Ten times a year we need a carrier for the downward-looking instruments of a towed survey vehicle. It hangs in the sea between two pods.

It rests on two cross bars, 595 mm apart. Their tops are 40 mm below the face that carries the instruments, and each takes an M6 bolt 250 mm either side of centre.

Measured forward from the aft bar, on the centre line unless noted:
- 252 mm: a Doppler log. Its 200 mm flange lies on the carrier, and its 150 mm head looks down through it; four M6 screws on a 92 mm radius, at 45°.
- 55 mm: two pipe clamps with M6 threads, 40 mm to one side and 60 mm to the other.
- 425 and 543 mm: M8 bolts, 60 mm each side, for an altimeter below.

Design for 50 kg at the log, doubled for shock. There is free space for 150 mm aft of the aft bar, for 70 mm ahead of the front bar, where a foil begins, and for 300 mm to either side.

The bars lie 40 mm below the instruments, and a folded hat section bridges that height by itself. Its sides stiffen it, and its lips land on the bars. For ten a year it is cut by laser and folded, with no tool of its own.

I use 3 mm 5052-H32, which bends without cracking and stands the sea once painted. The top is 470 mm wide, the lips 28 mm, the length 730 mm.

Lengthwise, the weakest place is at the log, where a 152 mm hole passes its head. The moment there is 981 N x 252 x 343 / 595 = 143 N m. What is left of the section has about 260,000 mm⁴, and the lips lie 31 mm from its neutral line, so the stress is about 17 MPa.

Crosswise, the flat sheet works harder. Each side carries 490 N from the rim of the log's flange to a fold 134 mm away, which makes 66 N m. Spread over some 400 mm of the sheet's length, 3 mm thick, that is about 110 MPa. 5052-H32 yields at 160 MPa or more, so the sheet holds.

Plain 6.6 mm holes take the M6 screws. Two slots, 9 mm wide, take the altimeter's four M8 bolts. Two larger slots, 90 x 16 mm, lie near the aft end. All of these are cut in the flat before folding; the lips' four bolt holes also lie on flat strips.

The part in FreeCAD (millimetres):

```python
"""Tray. y runs forward, with the aft bar at y = 610; z = 0 is the face that carries the instruments."""

import math
import FreeCAD as App
import Part
from FreeCAD import Vector

CLEAR = {3: 3.4, 4: 4.5, 5: 5.5, 6: 6.6, 8: 9}
TRAY_T = 3
TRAY_R = 3
TRAY_W = 470
TRAY_DEPTH = 40
TRAY_LIP = 28
TRAY_ENDS = (520, 1250)
TRAY_SLOTS, TRAY_SLOT_Z, TRAY_SLOT = (-40, 60), 585, (90, 16)
BAR_ZS = (610, 1205)
TRAY_BOLT_AT = 250
SENSOR_BOLT_Y, SENSOR_BOLT_ZS, SENSOR_SLOT_W = 60, (1035, 1153), 9
LOG_Z = 862
LOG_HEAD_D = 150
LOG_SCREW_R = 92
PROBE_Z = 665
PROBE_CLIPS = (-40, 60)


def sin(degrees):
    return math.sin(math.radians(degrees))


def cos(degrees):
    return math.cos(math.radians(degrees))


def polar(r, angle, z=0):
    return (r * cos(angle), r * sin(angle), z)


def hole(x, y, d, bottom=-TRAY_T):
    return Part.makeCylinder(d / 2, TRAY_T + 2, Vector(x, y, bottom - 1))


def slot(x, y, length, width):
    """A slot along y, with its length over all."""
    r, c, z = width / 2, (length - width) / 2, -TRAY_T - 1
    a, b = Vector(x + r, y - c, z), Vector(x + r, y + c, z)
    d, e = Vector(x - r, y + c, z), Vector(x - r, y - c, z)
    outline = Part.Wire([
        Part.LineSegment(a, b).toShape(),
        Part.Arc(b, Vector(x, y + c + r, z), d).toShape(),
        Part.LineSegment(d, e).toShape(),
        Part.Arc(e, Vector(x, y - c - r, z), a).toShape(),
    ])
    return Part.Face(outline).extrude(Vector(0, 0, TRAY_T + 2))


def bend(shape, zs, radius):
    """Round the lengthwise corners of the side walls at these heights."""
    edges = [
        e for e in shape.Edges
        if abs(e.BoundBox.YLength - (TRAY_ENDS[1] - TRAY_ENDS[0])) < 0.01
        and abs(e.CenterOfMass.x) < TRAY_W / 2 + 1
        and any(abs(e.CenterOfMass.z - z) < 0.01 for z in zs)
    ]
    return shape.makeFillet(radius, edges)


LOG_SCREWS = [(x, y + LOG_Z) for x, y, _ in (polar(LOG_SCREW_R, a) for a in (45, 135, 225, 315))]
TRAY_BOLTS = [(way * TRAY_BOLT_AT, z) for z in BAR_ZS for way in (-1, 1)]


def sensor_slots():
    length = SENSOR_BOLT_ZS[1] - SENSOR_BOLT_ZS[0] + SENSOR_SLOT_W
    return [slot(way * SENSOR_BOLT_Y, sum(SENSOR_BOLT_ZS) / 2, length, SENSOR_SLOT_W) for way in (-1, 1)]


def tray_cutouts():
    cutouts = sensor_slots()
    cutouts.append(hole(0, LOG_Z, LOG_HEAD_D + 2))
    cutouts += [hole(x, y, CLEAR[6]) for x, y in LOG_SCREWS + [(x, PROBE_Z) for x in PROBE_CLIPS]]
    cutouts += [slot(x, TRAY_SLOT_Z, *TRAY_SLOT) for x in TRAY_SLOTS]
    return cutouts


outside, inside, end = TRAY_W / 2, TRAY_W / 2 - TRAY_T, TRAY_W / 2 + TRAY_LIP
half = [
    (outside, 0),
    (outside, TRAY_T - TRAY_DEPTH),
    (end, TRAY_T - TRAY_DEPTH),
    (end, -TRAY_DEPTH),
    (inside, -TRAY_DEPTH),
    (inside, -TRAY_T),
]
section = half + [(-x, z) for x, z in half[::-1]]
points = [Vector(x, TRAY_ENDS[0], z) for x, z in section]
tray = Part.Face(Part.makePolygon(points + points[:1])).extrude(Vector(0, TRAY_ENDS[1] - TRAY_ENDS[0], 0))
tray = bend(tray, (0, -TRAY_DEPTH), TRAY_R + TRAY_T)
tray = bend(tray, (-TRAY_T, TRAY_T - TRAY_DEPTH), TRAY_R)

tray = tray.cut(tray_cutouts())
tray = tray.cut([hole(a, b, CLEAR[6], -TRAY_DEPTH) for a, b in TRAY_BOLTS])

result = tray
Part.show(result)
```
